- One of a pair that cradles the round end of a welding fixture. The fixture must be able to turn while it is set down, and to slide along the axis as it heats.
- Datum: turning axis and faceplate front.
- The fixture's end is 90 mm across, with a 64 mm neck in it.
- Roller pins at 76 mm to either side and 92.9 mm below the axis. Their 30 mm journal runs from 79 to 131.5 mm in front of the plate.
- A washer, 48 mm across and 6 mm thick, is bolted to each pin's end.
- A latch 25 mm thick, from 92 to 117 mm, closes over the neck. When open it swings down past the pair and comes to rest on one of them.
- Load: up to 4.9 kN on one roller as the plate turns.
- Spatter and dust, no regular oiling. 80 a year.

Pin and fixture axes are 120 mm apart, so the running diameter is 2 x 120 - 90 = 150 mm. The pins stand 152 mm apart, which leaves 2 mm between the pair.

The latch needs a way through. The roller therefore runs on two 10 mm flanges with a waist of 124 mm between them, 43 mm long; the open latch comes to rest on the waist.

With edges broken, about 17 mm of flange carries 4.9 kN. The line contact reaches roughly 610 MPa, which calls for heat-treated 42CrMo4. Flanges and bore are turned in one chucking, so they run true.

The 34 mm bore takes two dry bushes, 30 x 34 x 25 mm: 4905 N / (30 x 50) = 3.3 MPa, without oiling. A recess in the front, 56 mm wide and 11 mm deep, takes the retaining washer. It leaves a 52 mm hub on the 52.5 mm journal, so the roller stays free when the bolt is tight.

The model, in build123d:

```python
"""Roller. The fixture's round end lies on the flanges of two of them, free to float along the axis; the latch passes between the flanges.
Z is the roller's own axis; z = 0 is its back, 79 mm in front of the faceplate, and z runs forward to the recess."""

from build123d import *

EDGE_BREAK = 0.5
ROLLER_D = 150
ROLLER_WAIST_D = 124
ROLLER_L = 63
ROLLER_FLANGE = 10
ROLLER_BUSH = (30, 34, 25)
ROLLER_RECESS = (56, 11)


def turned(*profile, mode=Mode.ADD):
    """Revolves a half section of (diameter, z) points about Z."""
    with BuildSketch(Plane.XZ) as section:
        Polygon(*[(d / 2, z) for d, z in profile], align=None)
    revolve(section.sketch, Axis.Z, mode=mode)


def break_edges(builder, *places):
    """Chamfers the edge that lies nearest to each place, and those that run on from it."""
    chamfer([builder.edges().sort_by_distance(place)[0] for place in places], EDGE_BREAK)


bore, (recess, deep), inner, outer = ROLLER_BUSH[1], ROLLER_RECESS, ROLLER_FLANGE, ROLLER_L - ROLLER_FLANGE
with BuildPart() as roller:
    turned((bore, 0), (ROLLER_D - 2, 0), (ROLLER_D, 1), (ROLLER_D, inner), (ROLLER_WAIST_D, inner), (ROLLER_WAIST_D, outer), (ROLLER_D, outer), (ROLLER_D, ROLLER_L - 1),
           (ROLLER_D - 2, ROLLER_L), (recess, ROLLER_L), (recess, ROLLER_L - deep), (bore + 2, ROLLER_L - deep), (bore, ROLLER_L - deep - 1))
    break_edges(roller, (0, ROLLER_D / 2, inner), (0, ROLLER_D / 2, outer), (0, recess / 2, ROLLER_L))

result = roller.part
```
